- An M8 bolt clamps right through a steel box tube 60 mm deep, 40 mm wide and 3 mm thick. This part must keep the tube's walls from being drawn together.
- The bolt runs through the 60 mm depth, on the tube's centre line.
- What is clamped lies flat on the tube's outer faces, so nothing may stand proud of them.
- The tube's walls can be drilled to suit, up to 20 mm across.
- Bolt preload: up to 16 kN.
- It must stay in place when the bolt is out, because the inside of the tube can't be reached.
- Eight per street sweeper, 1,200 a year.

A plain tube standing between the two outer faces takes the preload straight through. I choose 14 mm outside and 9 mm inside. The bore is the normal clearance for M8, and the ring's area is π/4 × (14² - 9²) = 90 mm². At 16 kN that is 177 MPa, below S235's yield.

A 14 mm hole also leaves 13 mm of the box tube's wall on each side. A larger spacer would cut further into the wall that carries bending.

The length is 60 mm, the full depth of the box tube, so both ends can be welded into the walls and dressed flush. The welds hold it when the bolt is out. Sawing tube to length is the only forming step, and it is coated together with the frame.

CAD program (CadQuery, mm):

```python
"""Rail spacer."""

import cadquery as cq

CLEAR = {3: 3.4, 4: 4.5, 5: 5.5, 6: 6.6, 8: 9, 10: 11, 12: 13.5, 14: 15.5, 16: 17.5}  # clearance holes, ISO 273 medium

RAIL = (40, 60, 3)
TUBE_SPACER_D = 14  # welded in and dressed flush where an M8 bolt clamps through a tube
bore = CLEAR[8]
outside = TUBE_SPACER_D
height = RAIL[1]

result = cq.Workplane("XY").circle(outside / 2).circle(bore / 2).extrude(height)
```
